In a servo motor's stator, copper coils lie in iron slots that are at earth. This part keeps the two apart.

- Slot: 101.5 mm long, 10.3 mm deep, from R18.2 to R28.5. It is 2.5 mm wide at the top and 5.2 mm at the floor, with R0.8 corners at the floor. The 1.4 mm mouth at the top is closed by a separate wedge that slides inside this part.
- Coil: 35 wires of 0.75 mm, pulled in along the slot; it needs all the room it can get.
- Voltage: a drive with a 325 V bus, switched fast.
- Winding temperature up to 140 C; soaked in resin afterwards.
- 48,000 a year.

Insulation here competes with copper. The slot has about 39 mm² of section, and a 0.2 mm lining takes 5 mm² of it; at 0.3 mm it would take over 7.

The sheet is a class F laminate, a PET film between two aramid papers. The film holds the voltage, and the papers stand the rubbing of the wire and soak up resin. It is good for 155 C.

A steel-rule die cuts the blank, and it is folded hot into a U that follows the floor's corners and the two flanks. The legs stop at R18.4, just under the top of the slot, so the mouth stays open for winding.

The liner is 105.5 mm long and stands 2 mm out of the core at each end. That keeps the wire off the sharp edge of the iron and lengthens the path along the surface.

The part in CadQuery (millimetres):

```python
"""Slot liner."""

import math
import cadquery as cq

STACK_L = 101.5
SLOTS = 24
SLOT_PITCH = 360 / SLOTS
TOOTH_W = 2.3
SLOT_TOP_R = 18.2
SLOT_FLOOR_R = 28.5
SLOT_FILLET = 0.8
TIP_FILLET = 0.2
LINER_T, LINER_CUFF = 0.2, 2
LINER_L = STACK_L + 2 * LINER_CUFF
LINER_EDGE_R = SLOT_TOP_R + TIP_FILLET


def slot_half_width(r, inset=0):
    """Half the width of a slot between parallel-sided teeth, at r from the axis."""
    half = math.radians(SLOT_PITCH / 2)
    return r * math.tan(half) - (TOOTH_W / 2 + inset) / math.cos(half)


def slot_section(start, inset=0):
    """A slot along +x from start to its floor, less a lining of that thickness."""
    floor = SLOT_FLOOR_R - inset
    corners = [
        (r, side * slot_half_width(r, inset))
        for r, side in ((start, -1), (floor, -1), (floor, 1), (start, 1), (start, -1))
    ]
    return cq.Sketch().polygon(corners).vertices(">X").fillet(SLOT_FILLET - inset).reset()


bore = cq.Workplane("XY").placeSketch(slot_section(SLOT_TOP_R, LINER_T)).extrude(LINER_L)
liner = cq.Workplane("XY").placeSketch(slot_section(LINER_EDGE_R)).extrude(LINER_L).cut(bore)

result = liner
```
